Needed: a cover for the box that holds a robot's position-sensing board, with the data socket mounted in it. 300 a year.

Positions are from the cover's centre.

- Box rim: 150 × 200 mm with 12 mm corners; M5 threads at (±64, ±89).
- A soft flat gasket, 1.5 mm thick, lies between and must be pressed all round by these four screws alone.
- Socket: body 23 mm across at the centre; flange 4 mm thick, with four holes for M4 × 8 screws at (±16, ±16). It is fitted from outside, and there is no room for a spanner behind it.
- Fitters pull the plug by hand.
- Falling scale, spray and knocks; IP64.

With only four screws, up to 178 mm apart, the cover has to be stiff to press the gasket between them. It is flat steel sheet, 4.76 mm thick. Aluminium of that thickness would bend three times as far.

The thickness also lets the socket's M4 screws thread straight into the sheet, so no nuts are needed behind it. After the 4 mm flange, an M4 × 8 screw has 4 mm left, nearly six turns, and does not stick out inside. The threads go right through the sheet, so these screws go in with thread lock, which also keeps spray from creeping in along them.

The outline follows the rim. Four 5.5 mm holes take the M5 screws, and a 24 mm hole clears the socket's body by 0.5 mm all round. All this is one flat laser cut, with no bend and no tool. Only the four M4 threads are added. Tumbling takes off the sharp edges, and paint keeps off rust.

The model, in build123d:

```python
"""Data lid."""

import math
from typing import NamedTuple
from build123d import *

PITCH = {3: 0.5, 4: 0.7, 5: 0.8, 6: 1, 8: 1.25, 10: 1.5, 12: 1.75, 16: 2, 20: 2.5}
CLEAR = {3: 3.4, 4: 4.5, 5: 5.5, 6: 6.6, 8: 9, 10: 11, 12: 13.5, 16: 17.5, 24: 26}
LEAD = 0.5
REAMER_SHORT = 0.6
BOX_WIDE = 150
BOX_HIGH = 200
LID_SHEET = 4.76
Z = Vector(0, 0, 1)
CENTRE = [(0, 0)]


def top(z):
    return Pos(0, 0, z)


def corners_of(wide, high, radius=None, at=(0, 0)):
    return [(at[0] + i * wide / 2, at[1] + j * high / 2, *([radius] if radius else [])) for i, j in ((1, 1), (-1, 1), (-1, -1), (1, -1))]


def spots(place, points, z=0):
    return [place * Pos(x, y, z) for x, y in points]


def outline(corners):
    """A sketch through corners (x, y), or (x, y, radius) where they are rounded."""
    with BuildSketch() as sketch:
        Polygon(*[c[:2] for c in corners], align=None)
        for corner in corners:
            if len(corner) == 3:
                fillet(sketch.vertices().sort_by_distance((*corner[:2], 0))[0], corner[2])
    return sketch.sketch


def prism(sketch, place, z0, z1):
    with BuildPart() as part:
        extrude(place * top(z0) * sketch, z1 - z0, dir=place.z_axis.direction)
    return part.part


def spun(profile, place=Location()):
    """A body of revolution about z, through corners (radius, z) or (radius, z, fillet)."""
    with BuildPart() as part:
        revolve(Plane.XZ * outline(profile), Axis.Z)
    return place * part.part


class Pocket(NamedTuple):
    on: Location
    corners: list
    depth: float
    cored: float = 0

    def cutters(self):
        return [prism(outline(self.corners), self.on, -self.depth, 0)]


def under_size(d):
    """The stock drill before a reamer."""
    return round(d - 0.25, 1) if d < 13 else math.ceil((d - 0.55) * 2) / 2


class Drilled(NamedTuple):
    on: Location
    at: list
    d: float
    depth: float
    kind: str = "drill"  # or "flat" for a counterbore, or "ream"

    def cutters(self):
        r = self.d / 2
        if self.kind == "ream":
            drill, deep = under_size(self.d), self.depth + REAMER_SHORT
            hole = spun([(0, -deep - 0.18 * drill), (drill / 2, -deep), (drill / 2, -self.depth), (r, -self.depth), (r, -LEAD), (r + LEAD, 0), (0, 0)])
        else:
            hole = spun([(0, -self.depth - 0.18 * self.d * (self.kind == "drill")), (r, -self.depth), (r, 0), (0, 0)])
        return [place * hole for place in spots(self.on, self.at)]


class Tapped(NamedTuple):
    on: Location
    at: list
    m: float
    depth: float
    fine: float = 0

    def sizes(self):
        """Pitch, core hole and its depth."""
        pitch = self.fine or PITCH[self.m]
        return pitch, round(self.m - pitch + 0.01, 1), self.depth + 3 * pitch

    def cutters(self):
        _, core, deep = self.sizes()
        hole = spun([(0, -deep - 0.18 * core), (core / 2, -deep), (core / 2, -self.depth), (self.m / 2, -self.depth), (self.m / 2, 0), (0, 0)])
        return [place * hole for place in spots(self.on, self.at)]


def machine(features):
    """Cuts the features out of the part that is being built."""
    if features:
        add([cutter for feature in features for cutter in feature.cutters()], mode=Mode.SUBTRACT)


LID_SCREWS = corners_of(BOX_WIDE - 22, BOX_HIGH - 22)


def plate(corners, z0, z1, cuts=()):
    """An outline from z0 to z1, with its features."""
    with BuildPart() as part:
        extrude(top(z0) * outline(corners), z1 - z0, dir=Z)
        machine(cuts)
    return part.part


def blank(corners, thick, holes=(), windows=(), reamed=(), tapped=()):
    """A piece of sheet: holes and reamed holes (points, d), windows (corners), tapped holes (points, thread)."""
    face = top(thick)
    return corners, 0, thick, [*[Drilled(face, at, d, thick + 1) for at, d in holes], *[Pocket(face, window, thick) for window in windows],
                               *[Drilled(top(thick + LEAD), at, d, thick + 2, "ream") for at, d in reamed], *[Tapped(face, at, m, thick + 2) for at, m in tapped]]


DATA_SCREWS = corners_of(32, 32)
DATA_LID = blank(corners_of(BOX_WIDE, BOX_HIGH, 12), LID_SHEET, [(LID_SCREWS, CLEAR[5]), (CENTRE, 24)], tapped=[(DATA_SCREWS, 4)])

result = plate(*DATA_LID)
```
